Under each rotor of a toy drone sits an open gear housing. Your part closes it from below against grit and comes off for a gear change.

Datum: rotor axis, z = 0 at the lowest level allowed, x outward along the arm. The housing's wall is 0.9 mm thick and ends at z = 1. Outside, it is a round of 12.6 mm radius joined to one of 6.3 mm radius centred at x = -12.8. Two posts with 1.4 mm pilots end at z = 4, at x = 15.4 and x = -21.9, for 1.7 × 5 screws with heads 3.2 mm across and 1.4 mm high.

Moving parts inside: the shaft's end at z = 1.7, a pinion at x = -12.8 down to z = 1.4, and gear teeth of 11.2 mm radius from z = 3.1 up. There is no load but handling and landings in grass. We need 400,000 a year.

With the pinion only 1.4 mm above the underside, the plate can't be thick. I make it 1 mm, which leaves 0.4 mm under the pinion and 0.7 mm under the shaft. It is moulded in ABS and follows the housing's outline, so the joint is flush.

A lip 0.9 mm thick stands 1.2 mm up inside the housing, with 0.15 mm of play. It locates the cover and makes grit turn a corner. It ends at z = 2.2, which is 0.9 mm below the gear's teeth.

The posts end higher than the plate, so each screw gets a round ear 4 mm tall. A recess from below leaves 1.1 mm of plastic under the head. The head sits well inside, clear of the ground, and 3.9 mm of thread goes into the post. A strip of the same 1 mm plate ties the ears to the cover. Everything draws up or down, so the tool is a plain two-part one.

The model, in build123d:

```python
"""Gear cover. About the rotor's axis, with z = 0 at the cover's underside.

POD_BOTTOM and the z of pod_plan are heights on the whole drone; the outlines are moved down from there.
"""

import math
from build123d import *

WALL = 0.9
DRAFT = 0.6  # degrees, unless a call gives its own; the ears and their recesses have 1
CLEAR = 2.0
WELL = 3.6
GRIP = 1.1  # plastic under a head
POD_BOTTOM, COVER_T = 71, 1
BARREL_R, LOBE_R, BARREL_DRAFT = 12.6, 6.3, 1
COVER_POSTS = (15.4, -21.9)  # from the rotor's axis
EAR_D, EAR_H = 5.3, 4
CENTRES = 12.8


def lean(length, degrees=DRAFT):
    return abs(length) * math.tan(math.radians(degrees))


def stud(d, z0, z1, x=0, y=0, draft=DRAFT):
    """A round that is d across at z0 and narrows toward z1; a negative draft widens it."""
    foot = Plane((x, y, z0), z_dir=(0, 0, z1 - z0))
    return Solid.make_cone(d / 2, d / 2 - lean(z1 - z0, draft), abs(z1 - z0), foot) if draft else Solid.make_cylinder(d / 2, abs(z1 - z0), foot)


def oblong(x0, x1, y0, y1, z, grow=0):
    with BuildSketch(Plane.XY.offset(z)) as sketch:
        with Locations(((x0 + x1) / 2, (y0 + y1) / 2)):
            Rectangle(abs(x1 - x0) + 2 * grow, abs(y1 - y0) + 2 * grow)
    return sketch.sketch


def pod_plan(z, inset=0):
    """The gear's barrel with the motor's lobe, about the rotor's axis."""
    grow = math.tan(math.radians(BARREL_DRAFT)) * (z - POD_BOTTOM - COVER_T) - inset
    with BuildSketch(Plane.XY.offset(z)) as plan:
        Circle(BARREL_R + grow)
        with Locations((-CENTRES, 0)):
            Circle(LOBE_R + grow)
    return plan.sketch


with BuildPart() as cover:
    extrude(Pos(0, 0, -POD_BOTTOM - COVER_T) * pod_plan(POD_BOTTOM + COVER_T), COVER_T)
    for inset, mode in ((WALL + 0.15, Mode.ADD), (2 * WALL + 0.15, Mode.SUBTRACT)):  # the locating lip
        extrude(Pos(0, 0, -POD_BOTTOM) * pod_plan(POD_BOTTOM + COVER_T, inset), 1.2, mode=mode)
    extrude(oblong(COVER_POSTS[1], COVER_POSTS[0], -EAR_D / 2 + 0.3, EAR_D / 2 - 0.3, 0), COVER_T)
    add([stud(EAR_D, 0, EAR_H, x, draft=1) for x in COVER_POSTS])
    add([stud(WELL - 0.1, 0, EAR_H - GRIP, x, draft=1) for x in COVER_POSTS], mode=Mode.SUBTRACT)
    add([stud(CLEAR, 0, EAR_H, x, draft=0) for x in COVER_POSTS], mode=Mode.SUBTRACT)

result = cover.part
```
